- Joins a robot's elbow reducer to its second arm, and ends the travel of a sliding stop ring. 200 a year.
- Datum: elbow axis and the reducer's output face; depths go down.
- Reducer: 70 mm spigot standing above the face, twelve M3 threads on 62 mm. Grease must stay in.
- Motor shaft: bearing 42 × 7 mm from 1 mm depth, then a lip seal 37 × 4 mm.
- A 24.5 mm plastic tube passes through and needs centring at the bottom.
- Second arm: 88 mm bore with its floor at 11 mm depth, a 51 mm hole in that floor, eight M4 clearance holes on 79 mm, 4 mm dowel on the same circle, midway between two of them, on the side of the elbow axis away from the arm.
- Stop ring: 79 mm bore, 11 mm thick, just above the arm. Its inward tooth is 14° wide, reaches in to 71 mm and has 1.6 mm root radii. It turns 62° either way from the direction of the second arm.
- The stop takes 240 N m.

The stop decides the material. The ring's tooth bears on a strip 2.4 mm wide and 11 mm high at 36.7 mm radius: 240,000 / 36.7 / 26.4 = 248 MPa. That is near the yield of 6061, so I use C45, nickel-plated with the fits masked.

It is turned, so that reducer spigot, bearing seat, seal seat and arm spigot share one axis. A rim round the reducer, 78.8 mm outside and 4.4 mm thick, is the greased track for the ring. A 138° gap is milled in it: 2 × 62° of travel plus the 14° tooth. The gap's ends are bevelled to clear the tooth's root radii.

The body is 87.96 mm across and fills the arm's bore. The M3 heads sink 7.2 mm into its underside, clear of the arm's floor. A 50 mm hub below carries the seal and a 24.9 mm bore that centres the tube.

The part in build123d (millimetres):

```python
"""Output flange. z = 0 is the reducer's brim, 29 mm above its output face; z points up, and the second arm lies towards -X."""

import math
from typing import NamedTuple
from build123d import *

class Holes(NamedTuple):
    """A pattern of holes that start in the face at z and run along way (-1: down)."""

    at: list
    z: float
    d: float
    depth: float
    way: int = -1
    kind: str = "plain"  # plain, reamed, tapped or countersunk
    through: bool = True
    sink: tuple = None  # diameter and depth of a counterbore or countersink


class Reducer(NamedTuple):
    """Hat-type strain-wave reducer with its crossed-roller bearing; z = 0 is the flexspline's brim."""

    d: float
    ring_h: float
    inner_d: float
    spline_h: float
    cup_d: float
    outer_pcd: float
    inner_pcd: float
    screw: int
    brim_o_ring: float
    spline_o_ring: float


def ring(pcd, count, start=0, centre=(0, 0)):
    turns = [math.radians(start + 360 * k / count) for k in range(count)]
    return [(centre[0] + pcd / 2 * math.cos(t), centre[1] + pcd / 2 * math.sin(t)) for t in turns]


PITCH = {3: 0.5, 4: 0.7, 5: 0.8, 6: 1.0, 8: 1.25}
CLEAR = {3: 3.4, 4: 4.5, 5: 5.5, 6: 6.6, 8: 9.0}
PLAY = 0.04  # off each spigot's diameter
G6_OVER = 0.02
LEAD_IN = 0.5
SIZE_20 = Reducer(90, 14, 70, 11, 50, 82, 62, 3, 68, 53)
BRIM = 3
B6806 = (30, 42, 7)
OUTPUT_SEAL = (30, 37, 4)
ELBOW_STOP, LUG_ANGLE, TOOTH_ANGLE = 220, 22, 14
RING_TRAVEL = ELBOW_STOP - 180 + LUG_ANGLE
OUTPUT_BEARING = -37
ROTOR_SEAT = B6806[1] + G6_OVER
GUIDE_D = 24.5
GUIDE_RUN = GUIDE_D + 0.4
OUTPUT_D, OUTPUT_HUB, OUTPUT_FACE, OUTPUT_PCD = 88, 50, -40, 79
HUB_END, SEAL_FLOOR, OUTPUT_SINK = -45, -42, 7.2
TRACK_D, TRACK_LOW, TRACK_TOP = 79, -28.5, -17.5  # the rim on which the greased stop ring turns
RING_PLAY, RING_ROOT = 0.2, 1.6  # on the ring's diameter; the radius at the roots of its lug and tooth
SPLINE_FACE = -BRIM - 1 - SIZE_20.ring_h - SIZE_20.spline_h
OUTPUT_FLANGE = [
    (GUIDE_RUN, HUB_END), (OUTPUT_HUB, HUB_END, LEAD_IN), (OUTPUT_HUB, OUTPUT_FACE), (OUTPUT_D - PLAY, OUTPUT_FACE, LEAD_IN), (OUTPUT_D - PLAY, TRACK_LOW), (TRACK_D - RING_PLAY, TRACK_LOW),
    (TRACK_D - RING_PLAY, TRACK_TOP, LEAD_IN), (SIZE_20.inner_d, TRACK_TOP, LEAD_IN), (SIZE_20.inner_d, SPLINE_FACE), (ROTOR_SEAT, SPLINE_FACE, LEAD_IN), (ROTOR_SEAT, OUTPUT_BEARING),
    (OUTPUT_SEAL[1], OUTPUT_BEARING, 0.3), (OUTPUT_SEAL[1], SEAL_FLOOR), (GUIDE_RUN, SEAL_FLOOR, LEAD_IN),
]
OUTPUT_HOLES = [
    Holes(ring(SIZE_20.inner_pcd, 12), OUTPUT_FACE, CLEAR[3], SPLINE_FACE - OUTPUT_FACE, 1, sink=(6, OUTPUT_SINK)),
    Holes(ring(OUTPUT_PCD, 8, 22.5), OUTPUT_FACE, 4, 6.5, 1, "tapped", False),
    Holes([(OUTPUT_PCD / 2, 0)], OUTPUT_FACE, 4, 7, 1, "reamed", False),
]
BOSS_R = 51
UP = (Align.CENTER, Align.CENTER, Align.MIN)
DOWN = (Align.CENTER, Align.CENTER, Align.MAX)


def corners(profile):
    """(radius, z) round a turned section whose rows are (diameter, z) or (diameter, z, chamfer)."""
    places, out = [(row[0] / 2, row[1]) for row in profile], []
    for k, (row, here) in enumerate(zip(profile, places)):
        if len(row) == 2:
            out.append(here)
            continue
        for other in (places[k - 1], places[(k + 1) % len(places)]):
            share = row[2] / math.dist(here, other)
            out.append((here[0] + (other[0] - here[0]) * share, here[1] + (other[1] - here[1]) * share))
    return out


def section(profile):
    with BuildSketch(Plane.XZ) as sketch:
        with BuildLine():
            Polyline(*corners(profile), close=True)
        make_face()
    return sketch.sketch


def level(sketch, z):
    return Pos(0, 0, z) * sketch


def pocket(sketch, low, high):
    extrude(level(sketch, low), amount=high - low, dir=(0, 0, 1), mode=Mode.SUBTRACT)


def drill(*patterns):
    for h in patterns:
        align = UP if h.way > 0 else DOWN
        with Locations(*[(x, y, h.z) for x, y in h.at]):
            Cylinder(h.d / 2, h.depth, align=align, mode=Mode.SUBTRACT)
            if h.kind == "tapped" and not h.through:
                Cylinder(round(h.d - PITCH[h.d], 1) / 2, h.depth + 3 * PITCH[h.d], align=align, mode=Mode.SUBTRACT)
            if h.kind == "countersunk":
                Cone(*(h.sink[0] / 2, h.d / 2)[::h.way], h.sink[1], align=align, mode=Mode.SUBTRACT)
            elif h.sink:
                Cylinder(h.sink[0] / 2, h.sink[1], align=align, mode=Mode.SUBTRACT)


def sector(inside, outside, angle):
    """A part of a ring between two diameters, which faces the second arm."""
    with BuildSketch() as sketch:
        with BuildLine():
            arcs = [CenterArc((0, 0), d / 2, 180 - angle / 2, angle) for d in (inside, outside)]
            for t in (0, 1):
                Line(arcs[0] @ t, arcs[1] @ t)
        make_face()
    return sketch.sketch


def tooth_way():
    half, outside = RING_TRAVEL + TOOTH_ANGLE / 2, 2 * BOSS_R
    with BuildSketch() as sketch:
        add(sector(SIZE_20.inner_d - 8, outside, 2 * half))
        for side in (1, -1):  # the track's ends are bevelled to clear the tooth's roots
            places = [ring(d, 1, 180 + side * angle)[0] for d, angle in ((TRACK_D - 2 * RING_ROOT, half), (outside, half + 14), (outside, half))]
            Polygon(*places[::-side], align=None)
    return sketch.sketch


with BuildPart() as flange:
    revolve(section(OUTPUT_FLANGE), Axis.Z)
    pocket(tooth_way(), TRACK_LOW, TRACK_TOP)
    drill(*OUTPUT_HOLES)

result = flange.part
```
